This piece closes a round robot vacuum cleaner from above, carries its 2.3 kg when someone lifts it by the top, and is needed 100,000 times a year. Measured from the floor under the centre, with y forward, it meets the chassis rim at z 20 and radius 159 mm behind, the chassis front wall at z 50 and radius 152.4 mm, and eight chassis towers with 2.9 mm holes, whose tops lie at z 42 at (±53.5, 93.5), (±87, 19.5), (±144.5, -9) and (±107.5, -95). A panel 268 mm across and 1.5 mm thick must lie flush at z 70, over wheel housings that rise to z 68.3 at |x| 92 to 115 and |y| up to 14; a dust bin with its lid at z 66 slides in from the rear, and an exhaust duct opens on the left wall from y -78 to -42 and z 28 to 64. The duct is a trough, and the deck closes its top at z 65.8. The bin's own rear cover fills 95° of the rear wall up to z 66.2, and its spring catch, which rises to z 67.4 at y -149.8, needs a keeper behind it. A start button 24 mm across stands at (0, 90); its flange, 27 mm across, moves between z 66.5 and 68.1. Seven upright sensor boards, at radius 143.5 to 144.5 mm and at 12, 50, 74, 90, 106, 130 and 168° from +x, reach z 49.8 and must be kept down. Round the front goes a bumper, whose top flange reaches in to radius 142 mm at z 68.2 when it is pushed home.

A wide shell that gets knocked and lifted wants toughness, so I mould it in PC-ABS with a 2.5 mm skin. Shared evenly, lifting puts only 23 / 8 = 3 N on each fixing.

Eight bosses reach down to the towers at z 42. They are 5.2 mm across at the tip, with 2.05 mm pilots for 2.6 mm thread-forming screws from below, so no screw shows on top. A draft of 0.6° holds their roots to 5.7 mm. Above pilots 12 mm deep the roots are solid. The panel hides the sink marks of the front four, but the four at y -9 and -95 stand outside it, under the visible rim, so their pilots run on to z 68.2, 26.2 mm deep. On the full 2.5 mm skin, the 2.1 mm wall round such a pilot would still make a lump 2.9 mm thick. I therefore thin the skin to 1.8 mm in a dish 8.8 mm across round each of the four, and the joint is 1.8 + 1.06² / 1.8 = 2.4 mm thick, less than the skin elsewhere. The price is four core pins 13 diameters long, which the melt can bend: they must be replaceable, and the first mouldings must show that these pilots run true.

The panel lies in a recess 1.5 mm deep with 0.25 mm of play all round. It hides the two windows that let the wheel housings through, and the 8 mm hole where the central sprue is drilled out. Over the bin the deck thins to 1.8 mm; elsewhere it is 2.5 mm.

Walls hang down to z 30 on both sides of the bin. Five slots, about 33.5 mm long and 2.0 to 2.6 mm high, let the exhaust out. They face sideways, so they need the mould's only slide.

The model, in build123d:

```python
"""Top shell."""

import math
from functools import cache
from build123d import *

SKIN = 2.5
WALL = 2
THIN = 1.5
DRAFT = 1  # degrees
DEEP = 0.6  # draft of deep walls and bosses
GAP = 0.25  # round covers, and between mouldings that move
PILOT = 2.05
TALL_BOSS = 5.2  # at the tip; draft thickens it
BODY_R, HEIGHT, SHOULDER_R = 159, 70, 10.5
BELLY = 9  # ground clearance
SEAM_Z = 20  # where the top shell meets the chassis
STEP_R = 144.5
FENCE_R, FENCE_TOP = 152.4, 50  # front wall behind the bumper
BREAK_Y, BREAK_SLOPE = -5.6, 0.36  # where the rear shell ends
TOWERS = [(53.5, 93.5), (87, 19.5), (144.5, -9), (107.5, -95)]  # shell screws, right side
TOWER_TOP = 42
RELIEF_D, RELIEF_Z = 8.8, 68.2  # the skin is thinned round the last two towers' bosses, which stand outside the panel
PANEL_R, PANEL_T = 134, 1.5
DECK_Z = 66.7  # underside of the top shell's deck over the bin
SPRUE_HOLE = 8
BROW_R, BROW_Z = 141, 67.5  # step under the bumper's top flange
BUTTON_Y = 90
BUTTON_D = 24
BUTTON_STOP_Z = 66.1
VENT_Y, VENT_Z, VENT_PITCH, VENTS = (-77, -43), 33, 5.5, 5  # exhaust slots in the left wall
OBSTACLE_ANGLES = (12, 50, 74, 106, 130)
RECEIVER_ANGLES = (90, 168)
EYE_ANGLES = OBSTACLE_ANGLES + RECEIVER_ANGLES
HOLDER_BOARD_R = 143.5
AXLE_Y = -1
WELL_X = (93.5, 115, 132)
BULKHEAD_Y = -65.4
BIN_X = 89.7
BIN_Y = -67.8
BIN_TAPER = 0.09
BIN_STEP = 6
BIN_STEP_Z = 24
LID_TOP = 66
WING = 47.5  # half the angle of the rear cover
CATCH_Y = -147
ALONG_X = Plane.YZ  # sketches in y and z


def outline(*corners):
    """A polygon through corners (x, y) or (x, y, radius)."""
    with BuildSketch() as s:
        Polygon(*[c[:2] for c in corners], align=None)
        for c in corners:
            if len(c) > 2 and c[2]:
                fillet(s.vertices().sort_by_distance(c[:2])[0], c[2])
    return s.sketch


def rect(x0, x1, y0, y1, r=0):
    return outline((x0, y0, r), (x1, y0, r), (x1, y1, r), (x0, y1, r))


def oblong(length, width, r=0, at=(0, 0)):
    return rect(at[0] - length / 2, at[0] + length / 2, at[1] - width / 2, at[1] + width / 2, r)


def discs(points, d):
    with BuildSketch() as s:
        with Locations(*[tuple(p) for p in points]):
            Circle(d / 2)
    return s.sketch


def disc(d, at=(0, 0)):
    return discs([at], d)


def both(sketch):
    """The sketch and its mirror image on the left side."""
    with BuildSketch() as s:
        add(sketch)
        mirror(about=Plane.YZ)
    return s.sketch


def pairs(points):
    return [(s * x, y) for s in (1, -1) for x, y in points]


def facing(angle):
    """Turns what is drawn at the nose round to that angle from +x."""
    return Rot(0, 0, angle - 90)


def prism(sketch, z0, z1, taper=DRAFT, on=Plane.XY):
    """The sketch at height z0, extruded to z1; it narrows by the taper on the way."""
    way, solids = on.z_dir * math.copysign(1, z1 - z0), []
    neutral = Plane(on.offset(z0).origin, z_dir=way)
    for face in sketch.faces():
        with BuildPart() as p:
            extrude(on.offset(z0) * face, amount=abs(z1 - z0), dir=way)
            if taper:
                draft([f for f in p.faces() if abs(f.normal_at().dot(way)) < 0.5], neutral, taper)
        solids += p.solids()
    return Part(solids)


def pad(sketch, z0, z1, taper=DRAFT, on=Plane.XY):
    add(prism(sketch, z0, z1, taper, on))


def pocket(sketch, z0, z1, taper=DRAFT, on=Plane.XY):
    cut(prism(sketch, z0, z1, taper, on))


def cut(solid):
    add(solid, mode=Mode.SUBTRACT)


def keep(solid):
    add(solid, mode=Mode.INTERSECT)


def bosses(points, d, tip, root, on=Plane.XY):
    pad(discs(points, d), tip, root, -DEEP, on)


def holes(points, d, z0, z1, on=Plane.XY):
    pocket(discs(points, d), z0, z1, 0, on)


def cored(points, d, mouth, floor):
    """Deep holes, with draft."""
    pocket(discs(points, d), mouth, floor, DEEP)


def spun(profile, start=0, end=360):
    """A profile in radius and height, revolved about z."""
    with BuildPart() as p:
        revolve(Rot(0, 0, start) * (Plane.XZ * profile), Axis.Z, end - start)
    return p.part


def rear_zone(shift=0):
    """All that lies behind the line where the rear shell ends."""
    edge = [(x, BREAK_Y + shift + BREAK_SLOPE * (BODY_R - x)) for x in (200, 130)]
    return outline(*edge, *[(-x, y) for x, y in edge[::-1]], (-200, -200), (200, -200))


def shell_profile(t, inner_r, z0):
    """The rim of the top shell and of the bumper, less a skin of thickness t."""
    return outline((inner_r, z0), (BODY_R - t, z0), (BODY_R - t - 0.55, HEIGHT - t, SHOULDER_R - t), (inner_r, HEIGHT - t))


@cache
def top_form(t=0):
    """The body under its top, less a skin of thickness t."""
    with BuildPart() as front:
        add(spun(outline((BROW_R - t - 0.1, HEIGHT + 1), (BROW_R - t, BROW_Z - t), (FENCE_R - t - 0.3, BROW_Z - t, 6 - t), (FENCE_R - t + 0.3, BELLY),
                         (BODY_R + 9, BELLY), (BODY_R + 9, HEIGHT + 1)), -10, 190))
        pocket(rear_zone(-t), BELLY - 1, HEIGHT + 2, DEEP)
    with BuildPart() as form:
        add(spun(shell_profile(t, 0, SEAM_Z - t)))
        cut(front.part)
    return form.part


def bin_plan(more=0, front=BIN_Y):
    corners = [(BIN_X + more + BIN_TAPER * (BIN_Y - y), y) for y in (front, -170)]
    return outline(*corners, *[(-x, y) for x, y in corners[::-1]])


def vent_slots():
    with BuildSketch() as slots:
        with Locations(*[(sum(VENT_Y) / 2, VENT_Z + k * VENT_PITCH) for k in range(VENTS)]):
            RectangleRounded(VENT_Y[1] - VENT_Y[0], 2.8, 1)
    return prism(slots.sketch, -BODY_R, -130, DRAFT, ALONG_X)


@cache
def make_top_shell():
    with BuildPart() as fittings:
        deck = disc(2 * (PANEL_R + GAP + WALL))
        pad(deck, DECK_Z, HEIGHT, 0)
        pad(deck & rect(-BODY_R, BODY_R, BULKHEAD_Y + 3, BODY_R), HEIGHT - PANEL_T - SKIN, DECK_Z, 0)
        bosses(pairs(TOWERS), TALL_BOSS, TOWER_TOP, HEIGHT)
        pad(bin_plan(BIN_STEP + 3.1, BULKHEAD_Y) - bin_plan(BIN_STEP + 0.9, 0), HEIGHT, BIN_STEP_Z + 6, DEEP)  # walls of the bin bay
        for angle in EYE_ANGLES:  # ribs that keep the sensor boards down
            pad(facing(angle) * rect(-0.6, 0.6, HOLDER_BOARD_R - 1, FENCE_R), FENCE_TOP, HEIGHT, -DEEP)
        pad(rect(-10, 10, CATCH_Y - 8, CATCH_Y - 2.85), LID_TOP + 0.4, HEIGHT, 0)  # keeper of the bin's catch
        pad(disc(BUTTON_D + 7, (0, BUTTON_Y)), BUTTON_STOP_Z - THIN, HEIGHT, 0)
        keep(top_form(WALL / 2))
    with BuildPart() as shell:
        add(top_form())
        pocket(oblong(400, 400) - rear_zone(1), 0, FENCE_TOP, 0)
        cut(spun(rect(STEP_R, FENCE_R + 0.5, 0, FENCE_TOP), -3, 183) - prism(rear_zone(0.1), BELLY - 1, HEIGHT, DEEP))
        cut(top_form(SKIN))
        pocket(discs(pairs(TOWERS[2:]), RELIEF_D), HEIGHT - SKIN - 1, RELIEF_Z)  # against sink marks in the rim
        add(fittings.part)
        pocket(disc(2 * (PANEL_R + GAP)), HEIGHT + 1, HEIGHT - PANEL_T, 0)
        cut(spun(rect(150, BODY_R + 1, 0, LID_TOP + 0.5), 270 - WING - 0.2, 270 + WING + 0.2))  # mouth of the bin bay
        pocket(both(rect(WELL_X[0] - SKIN, WELL_X[1] + 1, AXLE_Y - 14, AXLE_Y + 14, 2)), DECK_Z - 1, HEIGHT, 0)  # room for the wheel housings
        holes([(0, BUTTON_Y)], BUTTON_D + 3.5, HEIGHT, BUTTON_STOP_Z)
        holes([(0, BUTTON_Y)], BUTTON_D - 4, HEIGHT, DECK_Z - 3)
        cored(pairs(TOWERS[:2]), PILOT, TOWER_TOP, TOWER_TOP + 12)
        cored(pairs(TOWERS[2:]), PILOT, TOWER_TOP, RELIEF_Z)  # no solid root under the visible rim
        holes([(0, 0)], SPRUE_HOLE, HEIGHT, DECK_Z - 3)
        cut(vent_slots())
    return shell.part


result = make_top_shell()
```
